The wings of a training UAV plug onto a carbon tube, 35 mm outside, that passes level through the fuselage and is pushed in and pulled out at every rigging. We need the guide that stays in the fuselage: it is held in a 3 mm plywood doubler at each side, in holes cut to suit, and must end inside the outer skin faces, which are 254 mm apart there. Each side passes up to 550 N between tube and doubler in a 4 g pull-up. Damp and grit get in; 60 a year.

Bare plywood edges would wear as the tube slides through them, so the guide is a tube of phenolic laminate. It slides dry on carbon and, unlike aluminium, doesn't corrode against it in the wet. It is bought as tube and sawn to length, with no other work.

The bore is 35.2 mm: 0.2 of play lets the joiner in by hand without much rock. The wall is only 0.9 mm, because the carbon tube inside carries the bending; the outside is then 37 mm. At a doubler the load is 550 / (37 x 3) = 5 MPa on the wood.

Two short bushes would carry the same force. One piece of 253 mm keeps both ends in line while the glue sets, and leads the joiner across without catching hoses or leads. It ends about 0.6 mm inside each skin face, so the wing roots can close up.

The model, in FreeCAD:

```python
"""Main fuselage sleeve."""

import FreeCAD as App
import Part
from FreeCAD import Vector

JOINERS = {"main": (-105, 9, 35, 2, 3), "rear": (-245, 7, 16, 1, 2)}  # x, z at the root, diameter, wall, rib at which it ends
SLEEVE_PLAY = 0.2
SLEEVE_WALL = 0.9
FUSELAGE_SLEEVE_L = 253
SLEEVE = {name: j[2] + SLEEVE_PLAY + 2 * SLEEVE_WALL for name, j in JOINERS.items()}
name = "main"
length = FUSELAGE_SLEEVE_L
outside = SLEEVE[name]
bore = SLEEVE[name] - 2 * SLEEVE_WALL

base = Vector(0, 0, -length / 2)
piece = Part.makeCylinder(outside / 2, length, base)
piece = piece.cut(Part.makeCylinder(bore / 2, length, base))

result = piece
Part.show(result)
```
